Between a drone's quick-release clamp and the frame that tilts its camera lies one flat plate. Measure from the clamp's centre, x aft. Below, the plate slides 37 mm forward and 3 mm aft on a wedge 43.8 mm wide, and two M4 screws at x = 9 and 25 lock it. The clamp's rear walls pass only 1.5 mm beneath it, 22 to 27 mm off the centre line. Above sits the frame, 58 mm wide, from x = -42 to 46. It takes M3 studs from below at x = -24, y = ±14 and x = 33, y = ±26, and M3 screws from above at x = -28, y = ±26. Battery plugs stand from x = 53 aft. In hard climbs the camera presses with 91 N. Sixty a year are built.

The frame above stiffens this plate, so it only has to spread the load and slide. Phenolic laminate 3 mm thick does that, and the router cuts it from sheet with no tooling.

The underside decides the details. It runs over the wedge and close above the clamp's walls, so the four studs are countersunk from below and lie flush. The two screws that come from above need threads, and 3 mm of laminate holds none. Holes of 4.5 mm take press nuts there. Their flanges hang below the plate, but at 26 mm off centre they stay outside the wedge.

The rear edge is at x = 49. With 3 mm of travel aft it stops 1 mm short of the battery plugs. The plate is 70 mm wide, and its front corners are rounded to 12 mm.

The model, in build123d:

```python
"""Mount plate."""

from build123d import *

M3_CLEAR = 3.2
M4_CLEAR = 4.3
M3_SINK = 6.8
PLATE = 3
CLAMP_SCREW = 8
SLIDE_FORE, SLIDE_AFT = 37, 3  # further aft, the mount would meet the battery plugs
SLIDE_REACH = CLAMP_SCREW + (SLIDE_FORE + SLIDE_AFT) / 2  # the slide's two M4 screws run so far each way in the wedge plate
PRESS_NUT_D = 4.5
MOUNT_FRONT, MOUNT_REAR, MOUNT_W, MOUNT_CORNER = -46, 49, 70, 12
FRAME_W = 58
RAIL_T = 6
RAIL_SCREW_X = -28
RAIL_NUT_X = 33
STUD_X = -24
STUD_Y = 14
RAIL_Y = (FRAME_W - RAIL_T) / 2
SLIDE_SCREWS = [(SLIDE_FORE - SLIDE_REACH, 0), (SLIDE_REACH - SLIDE_AFT, 0)]
STUDS = [(STUD_X, -STUD_Y), (STUD_X, STUD_Y)]
RAIL_SCREWS = [(RAIL_SCREW_X, -RAIL_Y), (RAIL_SCREW_X, RAIL_Y)]
RAIL_NUTS = [(RAIL_NUT_X, -RAIL_Y), (RAIL_NUT_X, RAIL_Y)]

with BuildPart() as plate:
    with BuildSketch() as outline:
        with Locations(((MOUNT_FRONT + MOUNT_REAR) / 2, 0)):
            Rectangle(MOUNT_REAR - MOUNT_FRONT, MOUNT_W)
        fillet(outline.vertices().group_by(Axis.X)[-1], 1.5)
        fillet(outline.vertices().group_by(Axis.X)[0], MOUNT_CORNER)
    extrude(amount=PLATE)
    with Locations(SLIDE_SCREWS):
        Hole(M4_CLEAR / 2)
    with Locations(RAIL_SCREWS):  # for press nuts
        Hole(PRESS_NUT_D / 2)
    with Locations([Location((x, y, 0), (180, 0, 0)) for x, y in STUDS + RAIL_NUTS]):  # flush below, to slide on the wedge plate
        CounterSinkHole(M3_CLEAR / 2, M3_SINK / 2, counter_sink_angle=90)

result = plate.part
```
